Each of a gripper's two jaws is moved by an air cylinder whose rod must be fixed to a thin-walled cross tube. Design the piece that brings the force into the tube.

The tube is 80 mm square with 2 mm walls and 4 mm outer corners. It has a 22 mm hole through the middle of its inner and outer faces. The rod's end, 30 mm across with an M12 thread, comes square onto the inner face at that hole. The M12 screw has an 18 mm head and is fitted from inside the tube, through the hole.

The cylinder pulls with 1,682 N and pushes with 1,870 N, some hundreds of times a shift. The jaw is a weldment, so the hole may be a little off the rod's line. We build 1,200 of these a year.

The screw's head would fall through the 22 mm hole, and a 2 mm wall would flex under the rod. A flat plate welded over the hole solves both.

It is 100 mm along the tube and 60 across. The tube's face is flat for 72 mm, so 6 mm is left on each side for the weld. The load enters the wall along the plate's edges instead of at the hole.

The plate is 10 mm thick. As a strip spanning 60 mm it bends with 1,870 × 60 / 4 = 28 N m. Beside the hole that gives about 20 MPa, low enough for millions of strokes.

The hole is 13.5 mm, which lets the M12 screw find the rod when the weldment is slightly off. The plate is laser-cut from S235 with 5 mm corners and tumbled.

CAD program (FreeCAD, mm):

```python
"""Pull plate."""

import FreeCAD as App
import Part
from FreeCAD import Vector

CLEAR = {3: 3.4, 4: 4.5, 5: 5.5, 6: 6.6, 8: 9, 10: 11, 12: 13.5, 16: 17.5, 20: 22, 24: 30}

PAD_T = 10

plate = Part.makeBox(100, 60, PAD_T, Vector(-50, -30, 0))
corners = [e for e in plate.Edges if e.BoundBox.ZLength > PAD_T / 2]
plate = plate.makeFillet(5, corners)
plate = plate.cut(Part.makeCylinder(CLEAR[12] / 2, PAD_T + 2, Vector(0, 0, -1)))

result = plate
Part.show(result)
```
